The floor of a small push-button box on the left arm of a wearable hoist.

- Datum: the centre of the saddle's hollow spigot, at the saddle's top face. X runs along the arm, Y across, Z up.
- Saddle below: a top 20 mm along X and 26 mm along Y; spigot 8.5 mm outside and 5 mm high, with a cable through it; pilot holes of 2.3 mm at Y ±8.
- Shell above: open below, from X −20 to 62 and 34 mm wide, with 2 mm walls. It has pilot holes of 2.3 mm at X −14 and 56, on Y 0.
- Load: a gloved thumb pushes sideways with up to 50 N, 24 mm above the datum. The box also gets knocked in doorways.
- Dust, and daily handling.
- 40 a year.

Only the saddle's small top supports an 82 mm long box, so the floor has to be stiff. It is a 4 mm plate of 6061-T6, milled from flat bar and painted.

A 9 mm hole drops over the spigot, which centres the base and lines the hole for the cable. Two 3.2 mm holes at Y ±8 take the screws into the saddle. Two more on the centreline take the shell's screws from below, so no screw head shows on the box.

Those two screws lie on one line and are small. Four ears therefore rise beside the shell, two on each side at X −4 and 36. They are 10 mm long and 3.6 mm thick, and stand 8 mm above the plate. A gap of 0.4 mm lets the shell drop in freely, so the ears come into play only when a knock shifts it. Rounds of 3.5 mm join them to the plate's edge.

The model, in CadQuery:

```python
"""Control box base."""

import cadquery as cq

CONTROL_BOX = (-20, 62, 34, 54)
BOX_BASE = 4
BOX_HOLES = (3.2, 9)

box = CONTROL_BOX
ears = (-4, 36)

half = box[2] / 2

# plate with rounded corners
base = (
    cq.Workplane("XY")
    .center((box[0] + box[1]) / 2, 0)
    .rect(box[1] - box[0], box[2])
    .extrude(BOX_BASE)
    .edges("|Z")
    .fillet(3)
)

# ears, blended into the long sides
base = base.union(
    cq.Workplane("XY")
    .pushPoints([(x, 0) for x in ears])
    .rect(10, 2 * (half + 4))
    .extrude(BOX_BASE)
)
base = (
    base.edges("|Z")
    .edges(
        cq.selectors.BoxSelector(
            (ears[0] - 6, -half - 1, -1), (ears[1] + 6, half + 1, BOX_BASE + 1)
        )
    )
    .fillet(3.5)
)

# upright tabs on the ears
base = base.union(
    cq.Workplane("XY", origin=(0, 0, BOX_BASE))
    .pushPoints([(x, side * (half + 2.2)) for x in ears for side in (-1, 1)])
    .rect(10, 3.6)
    .extrude(8)
)

# centre hole, saddle holes and lid holes
saddle_holes = [(0, -8), (0, 8)]
lid_holes = [(box[0] + 6, 0), (box[1] - 6, 0)]
base = base.cut(cq.Workplane("XY").circle(BOX_HOLES[1] / 2).extrude(BOX_BASE))
base = base.cut(
    cq.Workplane("XY")
    .pushPoints(saddle_holes + lid_holes)
    .circle(BOX_HOLES[0] / 2)
    .extrude(BOX_BASE)
)

result = base
```
